A horizontal servo cylinder lies along the top of a frame member and swivels ±10° on two vertical pins. This part holds the upper pin's bearing and ties it to the member.

From the pin's axis and the member's top face: the member is 80 wide and 40 high, with a slot for M8 nuts along each side, 20 below the top. The cylinder's body is 60 square, its long edges rounded by at least 3. Its top is at +67, and a Ø12 pin stands 6.5 above that. The bearing is a flanged bush 12 x 14 x 7, flange Ø20 x 1, and wants a little end play.

Another member butts against the side 55 from the pin's axis. Nothing limits the height. Half the peak thrust, 3,225 N, acts at the pin, along the member. Two per platform, 200 a year, dry rooms.

A U over the cylinder is the shortest way from the upper pin to the member's side slots. It is bent from 70 x 6 flat bar, with an inside radius of 8, then drilled and reamed in a jig so that the bush hole lines up with the screw holes.

The legs are 80 apart inside, so they lie flat on the member. At 10° of swing the body's side reaches 36.6 from the axis at the yoke's edge, which leaves 3.4 to the legs; in the bends its rounded edges leave 1. The crown's underside is at +68.3: 1 for the bush's flange and 0.3 of play.

Thrust acts in the plane of the legs, where they are 70 deep. At the row of Ø9 holes, 91 below the pin's bearing, each leg sees 147 N m and 40 MPa. Two holes per leg, 40 apart, meet the slot. The 35 to each side of the pin stays clear of the member at 55.

CAD program (build123d, mm):

```python
"""Swivel yoke. The pin's axis is z, and y runs along the member; z = 0 is the crown's underside, 68.3 above the member's top."""

import math
from build123d import *

CLEAR = {3: 3.4, 4: 4.5, 5: 5.5, 6: 6.6, 8: 9, 20: 20.5}
CELL = 40
PROFILE_W = 2 * CELL
PAD_H = 10
BASE_Z = PAD_H + CELL
SLIM = 60
BUSH_D = 14
BUSH_FLANGE_T = 1
YOKE_T, YOKE_R, YOKE_L, YOKE_FOOT, YOKE_PLAY = 6, 8, 70, 14, 0.3
LATERAL_Z = BASE_Z + YOKE_T + BUSH_FLANGE_T + SLIM / 2
YOKE_Z = 2 * LATERAL_Z - BASE_Z - YOKE_T + YOKE_PLAY  # under its crown
BOTH = (1, -1)


def outline(corners, plane=Plane.XY):
    """A closed sketch through corners (u, v) or (u, v, radius)."""
    with BuildSketch(plane) as shape:
        with BuildLine():
            Polyline(*[c[:2] for c in corners], close=True)
        make_face()
        for radius in {c[2] for c in corners if len(c) > 2}:
            spots = [c for c in corners if c[2:] == (radius,)]
            fillet([v for v in shape.vertices() if any(math.dist((v.X, v.Y), c[:2]) < 1e-4 for c in spots)], radius)
    return shape.sketch


def facing(point, normal, along=None):
    """The place at point whose z is normal."""
    return Location(Plane(origin=point, x_dir=along, z_dir=normal))


YOKE_BOLT_Z = BASE_Z - CELL / 2 - YOKE_Z

inner, outer, foot = PROFILE_W / 2, PROFILE_W / 2 + YOKE_T, YOKE_BOLT_Z - YOKE_FOOT
with BuildPart() as yoke:
    extrude(outline([(inner, foot), (outer, foot), (outer, YOKE_T, YOKE_R + YOKE_T), (-outer, YOKE_T, YOKE_R + YOKE_T), (-outer, foot),
                     (-inner, foot), (-inner, 0, YOKE_R), (inner, 0, YOKE_R)], Plane.XZ), amount=YOKE_L / 2, both=True)
    Hole(BUSH_D / 2)
    with Locations(*[facing((0, s * CELL / 2, YOKE_BOLT_Z), (1, 0, 0)) for s in BOTH]):
        Hole(CLEAR[8] / 2)

result = yoke.part
```
